A quarter of the edge of an aircraft's equipment bay, which must keep out spray.

- Datum: y along the wall from the aircraft's middle; depth inward from the wall's outer face.
- Two plates, 54 mm apart, lie above and below. Their holes for M4 screws are 10.5 mm in, at y 30, 107 and 184.
- A cross spar fills the bay up to y = 10 on one side of the middle and to 16 on the other. Its end stands 1.5 mm in from the outer face.
- An arm's clamp slants across the far end: it meets the outer face at y = 238, and lies at y = 218 where it is 18 mm in.
- An arm's moment of 112 N m pushes the plates opposite ways with 2.1 kN; the wall should stop them sliding.
- 480 a year, for four alike places.

To tie the plates together, the wall needs flanges at top and bottom. I make it a channel in 1 mm 5052, laser cut and bent. If one wall took the whole 2.1 kN, its 178 mm flange line would see 12 MPa in shear, so 1 mm is ample.

The flanges are 18 mm wide and hold three pressed-in M4 nuts each, so screws go in from outside the closed bay. They start at y = 18, past the spar on either side, and end at 196, short of the slanting clamp.

The web itself goes on at nearly full height from 0.2 to 236.5 mm. It meets its neighbour at the middle and stops about 1 mm from the clamp, and sealant closes these seams. Short gaps beside the flanges free the bends. Each leaves a hole of 1.5 x 2 mm into the bay, so sealant fills them too, and runs along both plates.

The shape is the same upside down, so one blank serves all four quarters.

The part in build123d (millimetres):

```python
"""Side wall. A quarter of the frame's edge; screwed to both plates, it makes a box of them. Its outer face is x = 0.
It stops just short of the arm's clamp; polyurethane sealant closes its seams and the gaps beside its flanges."""

from build123d import *

CLINCH_HOLE = {3: 4.2, 4: 5.4}
UP = (0, 0, 1)
DOWN = (0, 0, -1)
WEST = (-1, 0, 0)
FOOT = (Align.CENTER, Align.CENTER, Align.MIN)
CUT = Mode.SUBTRACT
BAY_H = 54
WALL_T = 1
SIDE_WALL_L = 236.5
WALL_FLANGE = 18
WALL_FLANGE_Y = (18, 196)
WALL_SCREW_IN = 10.5
WALL_SCREW_Y = (30, 107, 184)


def spot(at, way=UP):
    """A place whose z axis points along way."""
    return Plane(at, z_dir=way).location


def pad(xs, ys, zs, mode=Mode.ADD):
    """A block between two x, two y and two z."""
    with Locations(tuple((a + b) / 2 for a, b in (xs, ys, zs))):
        Box(*(abs(b - a) for a, b in (xs, ys, zs)), mode=mode)


def boss(points, d, length, way=UP, mode=Mode.ADD):
    with Locations(*(spot(p, way) for p in points)):
        Cylinder(d / 2, length, align=FOOT, mode=mode)


def drill(points, d, depth, way=DOWN):
    boss(points, d, depth, way, CUT)


def flange(corner, out, up, width, sheet, height):
    """A square bend and its leg. corner: the middle of the outer corner line; height: over the outer face."""
    r = bend_radius(sheet)
    with BuildSketch(Plane(corner, x_dir=out, z_dir=Vector(out).cross(Vector(up)))) as section:
        with BuildLine():
            RadiusArc((-r - sheet, 0), (0, r + sheet), -r - sheet)
            Polyline((0, r + sheet), (0, height), (-sheet, height), (-sheet, r + sheet))
            RadiusArc((-sheet, r + sheet), (-r - sheet, sheet), r)
            Line((-r - sheet, sheet), (-r - sheet, 0))
        make_face()
    extrude(section.sketch, width / 2, both=True)


def bend_radius(sheet):
    return max(sheet, 1)


def bend_room(sheet):
    return sheet + bend_radius(sheet)


t, half, (start, end) = WALL_T, BAY_H / 2, WALL_FLANGE_Y
with BuildPart() as wall:
    pad((-t, 0), (0.2, SIDE_WALL_L), (bend_room(t) - half, half - bend_room(t)))
    for ys in ((0.2, start - 1.5), (end + 1.5, SIDE_WALL_L)):
        pad((-t, 0), ys, (0.1 - half, half - 0.1))
    for out in (UP, DOWN):
        flange((0, (start + end) / 2, out[2] * half), out, WEST, end - start, t, WALL_FLANGE)
    drill([(-WALL_SCREW_IN, y, half) for y in WALL_SCREW_Y], CLINCH_HOLE[4], BAY_H)

result = wall.part
```
